During transport a 389 kg crawler is lashed down inside its cabinet by four points on its body. Each point sits on a vertical steel side wall, 234 mm high, centred 100 mm from the wall's front or rear end. Nothing may stand more than 35 mm out from the wall, and at the wall's top a rim overhangs it by 23 mm.

The straps end in hooks of 10 mm wire, which need room behind the ear. Allow 2 kN per point, pulled up to 45 degrees away from the wall. Fitters handle these bare-handed, and our edge-finishing machine takes pieces up to 300 mm. Make it the same part for all four places; that's 240 a year.

A flat plate on the wall would leave no room for the hook. This ear is one strip of 8 mm S235, laser-cut and bent once: the lower 45 mm lies on the wall for welding, and the rest leans out by 16 degrees. At the middle of the 24 mm hole that opens a gap of about 17.5 mm, while the top stays within 33 mm of the wall.

The hook needs that much lean. A strap that lashes down draws it to the hole's lower edge, where the gap is 14 mm, and the gap stays over the wire's 10 mm for 15 mm below that edge, which leaves room for the hook's nose. With a bend of 12 degrees the gap at the edge would be 10.7 mm, and less than the wire from 3 mm below it, so the nose would jam before it has a hold.

The foot is 110 mm wide, because the bend is the weakest place. A 2 kN pull at 45 degrees makes about 110 N m there, or 94 MPa in a section of 110 x 8 mm. Above it the ear tapers to 56 mm, with its top corners cut off, and keeps 15 mm of metal over the hole.

It is symmetrical, so one part fits both sides. At 135 mm long it goes through the edge-finishing machine before welding.

The part in build123d (millimetres):

```python
"""Hoist ear. The wall's face is the plane z = 0; y points up the wall, from the foot's lower edge."""

import math
from build123d import *

SIDES = (-1, 1)
CUT = Mode.SUBTRACT
HOIST_EAR = (110, 56, 135, 8)
HOIST_BEND = (45, 16)
HOIST_HOLE = 24


def sin(degrees):
    return math.sin(math.radians(degrees))


def cos(degrees):
    return math.cos(math.radians(degrees))


def polar(radius, degrees, about=(0, 0)):
    return about[0] + radius * cos(degrees), about[1] + radius * sin(degrees)


def strip(points, t, r):
    """The edge of sheet t thick whose middle runs through the points, bent at each with the inner radius r."""
    path = [Vector(p) for p in points]
    ways = [(b - a).normalized() for a, b in zip(path, path[1:])]
    across = [Vector(-w.Y, w.X) for w in ways]
    edges, ends = [], []
    for side in (t / 2, -t / 2):
        here = start = path[0] + across[0] * side
        for k in range(1, len(path) - 1):
            hand = math.copysign(1, ways[k - 1].cross(ways[k]).Z)
            middle = (across[k - 1] + across[k]).normalized()
            centre = path[k] + middle * (hand * (r + t / 2) / middle.dot(across[k]))
            arc = [centre + n * (side - hand * (r + t / 2)) for n in (across[k - 1], middle, across[k])]
            edges += [Edge.make_line(here, arc[0]), Edge.make_three_point_arc(*arc)]
            here = arc[2]
        ends.append((start, path[-1] + across[-1] * side))
        edges.append(Edge.make_line(here, ends[-1][1]))
    return Face(Wire.combine(edges + [Edge.make_line(a, b) for a, b in zip(*ends)])[0])


(foot, top, high, t), (flat, lean) = HOIST_EAR, HOIST_BEND
with BuildPart() as part:  # its foot lies on the wall, its top leans away
    extrude(Plane.YZ * strip([(0, t / 2), (flat, t / 2), polar(high - flat, lean, (flat, t / 2))], t, 1.25 * t), foot / 2, both=True)
    with BuildSketch(Plane(Pos(0, flat, t / 2) * Rot(X=lean))):
        with Locations((0, high - flat - 27)):
            Circle(HOIST_HOLE / 2)
        for s in SIDES:
            Polygon(*[(s * foot / 2, 8), (s * foot / 2, high - flat), (s * (top / 2 - 10), high - flat), (s * top / 2, high - flat - 10)][::s], align=None)
    extrude(amount=t, both=True, mode=CUT)

result = part.part
```
